Rotary handle of a load switch, with its padlocking. Datum: the fixed collar's front face on the axis, forwards positive, in OFF.

- Collar: 14 mm bore, 20 deep. A recess 6 deep, out to 11 mm radius, has end walls that stop a 3.6 mm rib, at the left in OFF, 90° clockwise and 45° anticlockwise.
- Shaft: 6 mm square, to +13.2; cross thread M3 at +4.5.
- Sprung V-nose, 40° flanks, from below at −20 to −27, reaching 5.8 mm from the axis, where it is blunt (its flanks would meet at 5.4); it marks three positions.
- Padlock flap: 7.2 wide, 43 long, 16 deep, on a 2 mm pin 11.5 right at +15.5; opens 66°.
- Flat lock pin, 7.4 to 16.2 right and 0 to 3.6 up, slides 5.2 mm back into the collar. Return spring, 3.6 × 10 mm, at 14.4 right, 2 down.
- Beyond 53 mm right, a cover needs clear space up to +14.
- 7 Nm by hand, 21 forced.

The handle combines a grip, a bearing and the housing of a lock, so it is moulded, in glass-filled polyamide for the 21 Nm. The shell is 2 mm thick and open at the back. Only the flap pin's hole and the screw's well run crosswise; two slides core them.

The grip reaches 59 mm from the axis. Under it the fingers have room behind +5.5, or +2.5 below the flap's well, and past 52.7 mm the underside steps up to +14.2, which lets the cover out.

A long hub runs back through the collar as the bearing. Its square socket tapers from 6.8 mm to about 6.1 at the shaft's front end, so the shaft is tight there, and 40 mm of shaft lies inside. Three V-notches near the hub's end meet the sprung nose in OFF, ON and Test.

The stop rib enters the collar by 5.5 mm and is tied to the outer wall. The flap lies in a well, flush with the front, and a ledge stops it when it is open. Below it a guide holds the lock pin on all sides.

The model, in CadQuery:

```python
"""Handle. The origin lies on the axis, 108.5 mm behind the collar's front face; forwards is -Y, right +X and up +Z."""

from math import cos, radians, sin, tan
import cadquery as cq

DRAFT = 0.5
ON, TEST = 90, 45
WALL = 2
SCREW_HOLE = 3.2
SHAFT = 6
PEDESTAL_FRONT = 90.5
COLLAR_FRONT = 108.5
SPIGOT_R = 7
COLLAR_POCKET, STOP_RIB_R, STOP_RIB_W = 6, 10.7, 4
HANDLE_R, HANDLE_REAR, GRIP_REAR, HANDLE_FRONT, GRIP_LONG, GRIP_TAPER = 14.2, 108.8, 114, 129, 47, 9
TIP_REAR = 122.7
FINGER_ROOM = [(4, -HANDLE_REAR), (14, -GRIP_REAR), (50.5, -GRIP_REAR), (52.7, -TIP_REAR), (90, -TIP_REAR), (90, -HANDLE_REAR)]
HANDLE_SCREW_AT, HANDLE_SCREW_SEAT, HANDLE_SCREW_WELL = 113, 5.5, 6
FLAP_PIVOT_X, FLAP_PIVOT_DEEP, FLAP_LONG, FLAP_W, FLAP_OPEN = 11.5, 5, 36, 7.2, 66
FLAP_PIVOT = HANDLE_FRONT - FLAP_PIVOT_DEEP
FLAP_PIN_D = 2
FLAP_DEEP, FLAP_WEB, FLAP_TAIL, HEEL_LONG, HEEL_DEEP = 11, 3.6, (5.3, 3), 7.2, 2.4  # from the pivot
LOCK_ENDS, LOCK_SIDES, LOCK_HEAD_T, LOCK_SPRING_X, LOCK_SPRING_Z = (7.4, 16.2), (0, 3.6), 1.5, 14.4, -2
RETURN_SPRING = dict(wire=0.35, outer=3.6, active_coils=9, free_length=13, fitted_length=10)
LOCK_TOP = FLAP_PIVOT - HEEL_DEEP
LOCK_SEAT = LOCK_TOP - LOCK_HEAD_T - RETURN_SPRING["fitted_length"]
LOCK_LIFT = HEEL_LONG * sin(radians(FLAP_OPEN)) - HEEL_DEEP * (1 - cos(radians(FLAP_OPEN)))
SLIDER_DEEP = 6.6
NOTCH_R, NOTCH_RAMP = 5.4, 40
SLIDER_MID = PEDESTAL_FRONT - WALL - 0.15 - SLIDER_DEEP / 2
SPIGOT_END = SLIDER_MID - SLIDER_DEEP / 2 - 0.5


def front(start, x=0, z=0):
    """A workplane facing the front, at the given depth."""
    return cq.Workplane("XZ", origin=(x, -start, z))


def block(start, end, u0, u1, v0, v1, draft=DRAFT):
    """Extrudes a rectangle from start to end; it narrows on the way by the draft."""
    return (
        front(start, (u0 + u1) / 2, (v0 + v1) / 2)
        .rect(abs(u1 - u0), abs(v1 - v0))
        .extrude(end - start, taper=draft)
    )


def grip(inset):
    """The handle's outer form, or the room inside it."""
    width = 2 * (HANDLE_R - inset)
    return (
        front(HANDLE_REAR, GRIP_LONG / 2)
        .slot2D(GRIP_LONG + width, width)
        .extrude(HANDLE_FRONT - inset - HANDLE_REAR, taper=GRIP_TAPER)
        .faces("<Y")
        .edges()
        .fillet(4 - inset)
    )


well_floor, well_end, well = FLAP_PIVOT - FLAP_DEEP, FLAP_PIVOT_X + FLAP_LONG + 0.8, FLAP_W / 2 + 0.3
roof, heel_end = HANDLE_FRONT - WALL, FLAP_PIVOT_X - HEEL_LONG - 0.2
ledge = FLAP_PIVOT - FLAP_TAIL[0] * sin(radians(FLAP_OPEN)) + FLAP_TAIL[1] * cos(radians(FLAP_OPEN)) - 0.03

# pointer
part = grip(0).union(block(HANDLE_REAR, FLAP_PIVOT, -HANDLE_R - 0.8, -9, -0.8, 0.8, draft=0))
part = part.cut(
    cq.Workplane("XY")
    .polyline([(-HANDLE_R - 0.8, -HANDLE_REAR - 1.5), (-12.2, -FLAP_PIVOT), (-20, -FLAP_PIVOT)])
    .close()
    .extrude(1, both=True)
)
part = part.cut(grip(WALL))

# finger room under the grip
part = part.cut(cq.Workplane("XY").polyline(FINGER_ROOM).close().extrude(HANDLE_R, both=True))

# hub
part = part.union(front(roof).circle(SPIGOT_R + 0.2).extrude(SPIGOT_END - roof, taper=DRAFT))
part = part.union(block(roof, well_floor - WALL, 0, well_end + 1.8, -well - 1.8, well + 1.8))

# the lock pin's guide
part = part.union(
    block(well_floor - WALL, HANDLE_REAR, 0, LOCK_ENDS[1] + 1.7, LOCK_SIDES[0] - WALL, well + 1.6)
    .union(block(well_floor - WALL, HANDLE_REAR, LOCK_SPRING_X - 3.5, LOCK_ENDS[1] + 1.7, -well - 1.6, 0))
)

# stop rib, tied to the wall
part = part.union(
    block(roof, COLLAR_FRONT - COLLAR_POCKET + 0.5, -STOP_RIB_R, 1 - SPIGOT_R, -STOP_RIB_W / 2, STOP_RIB_W / 2)
)
part = part.union(block(GRIP_REAR + 5, HANDLE_REAR, 1.8 - HANDLE_R, 1 - STOP_RIB_R, -1.5, 1.5))

part = part.cut(front(SPIGOT_END).rect(SHAFT + 0.8, SHAFT + 0.8).extrude(roof - 1 - SPIGOT_END, taper=DRAFT))

# detents for OFF, ON and Test
notch = [(0, -NOTCH_R), *[(x, -NOTCH_R - abs(x) * tan(radians(NOTCH_RAMP))) for x in (-2.8, 2.8)]]
for turn in (0, ON, -TEST):
    part = part.cut(
        front(SPIGOT_END)
        .transformed(rotate=(0, 0, turn))
        .polyline(notch)
        .close()
        .extrude(PEDESTAL_FRONT - WALL + 0.5 - SPIGOT_END, taper=DRAFT)
    )

# the open flap's tail stops on this ledge
part = part.cut(block(HANDLE_FRONT, ledge, heel_end - 0.1, well_end, -well, well))

# room for the lock pin's head
head_floor = LOCK_TOP - LOCK_HEAD_T - LOCK_LIFT - 0.3
part = part.cut(block(ledge, head_floor, LOCK_ENDS[0] - 0.2, well_end - 0.1, 0.1 - well, well - 0.1))
part = part.cut(block(ledge, head_floor, heel_end, LOCK_ENDS[0], -FLAP_WEB / 2 - 0.25, FLAP_WEB / 2 + 0.25))

part = part.cut(
    block(well_floor + 2, well_floor, LOCK_ENDS[1] + 1.2, well_end - 0.2, 0.2 - well, well - 0.2, draft=0)
)
part = part.cut(block(well_floor + 2, LOCK_SEAT, LOCK_SPRING_X - 2, LOCK_SPRING_X + 2, 2 * LOCK_SPRING_Z, 0))
part = part.cut(
    block(
        well_floor + 2, HANDLE_REAR,
        LOCK_ENDS[0] - 0.1, LOCK_ENDS[1] + 0.1, LOCK_SIDES[0] - 0.1, LOCK_SIDES[1] + 0.1,
    )
)

part = part.cut(
    cq.Workplane("XY", origin=(FLAP_PIVOT_X, -FLAP_PIVOT, 0)).circle(FLAP_PIN_D / 2).extrude(HANDLE_R, both=True)
)
for d, end in ((HANDLE_SCREW_WELL, -HANDLE_SCREW_SEAT), (SCREW_HOLE, 0)):
    part = part.cut(
        cq.Workplane("XY", origin=(0, -HANDLE_SCREW_AT, -HANDLE_R)).circle(d / 2).extrude(end + HANDLE_R)
    )

result = part
```
